- Seals a cast cover on each side of a robot's wrist fork, over belt, reducer and wiring.
- Datum: the wrist's bend axis; distances count back along the fork and up or down from its centre line.
- Joint face: two R50 ends, their centres 155 mm apart, joined by straight sides. The cover's rim is about 3 mm wide along that outline.
- Four M4 screws: 44.5 mm ahead on the centre line; 44 mm back, 42 mm up and down; 199 mm back on the centre line.
- Inside, screw heads stand above the face: up to 39 mm from the bend axis, though none within 20 degrees of the centre line, and up to 41.5 mm above and below the centre line round 153 mm back. On one side a cable clip's foot, 2 mm thick, lies on the face 142 mm back and reaches 42.5 mm below the centre line.
- Gap when closed: 0.8 mm. Grease, dust, 0 to 45 °C.
- Two in each robot, 3,000 a year.

NBR sheet stands the grease, and a steel-rule die cuts such a flat ring in one stroke. At 1 mm it is squeezed by a fifth in the 0.8 mm gap.

The outer edge follows the joint face, R50 at both ends. Along the straight sides the window's edge lies 44 mm from the centre line. That leaves a strip 6 mm wide, twice the cover's rim, and clears the highest screw heads by 2.5 mm and the cable clip's foot by 1.5 mm.

Two screws stand 42 mm off the centre line, where a straight strip would run outside them and let dust in through their holes in the cover. There the window steps in to 36 mm, which leaves 3.75 mm of rubber inside the 4.5 mm holes. The narrowest place is outside the front screw, with 3.25 mm.

The shape is the same above and below the centre line, so one gasket turned over fits either side. It can still be laid end for end: the end holes then meet their screws with a shift of 0.5 mm, but the two side screws pass inside the strip, unsealed. Before the cover goes on, all four holes must lie over the fork's threads.

CAD program (CadQuery, mm):

```python
"""Side gasket."""

import cadquery as cq

CLEARANCE = {3: 3.4, 4: 4.5, 5: 5.5, 6: 6.6, 8: 9, 10: 11}
FORK_R = 50
FORK_L = 155
FORK_Y = 50
SIDE_SCREW_SIZE = 4
SIDE_SCREWS = [(44.5, 0), (-44, 42), (-44, -42), (-199, 0)]
SIDE_GASKET_T = 1
SIDE_WINDOW = [(38, 20, 10), (16, 44, 20), (-30, 44, 4), (-38, 36, 3), (-50, 36, 3), (-58, 44, 4), (-171, 44, 20), (-193, 20, 10)]
SIDE_WINDOW += [(x, -z, r) for x, z, r in SIDE_WINDOW[::-1]]


def side(y):
    """Workplane in X and Z."""
    return cq.Workplane("XZ", origin=(0, y, 0))


def outline(*corners):
    """A polygon through (u, v, corner radius)."""
    points = [(u, v) for u, v, _ in corners]
    sketch = cq.Sketch().polygon(points + points[:1])
    for u, v, radius in corners:
        sketch = sketch.vertices(cq.selectors.NearestToPointSelector((u, v, 0))).fillet(radius).reset()
    return sketch


window = side(FORK_Y).placeSketch(outline(*SIDE_WINDOW)).extrude(-SIDE_GASKET_T)
holes = side(FORK_Y).pushPoints(SIDE_SCREWS).circle(CLEARANCE[SIDE_SCREW_SIZE] / 2).extrude(-SIDE_GASKET_T)

result = (
    side(FORK_Y)
    .center(-FORK_L / 2, 0)
    .slot2D(FORK_L + 2 * FORK_R, 2 * FORK_R)
    .extrude(-SIDE_GASKET_T)
    .cut(window)
    .cut(holes)
)
```
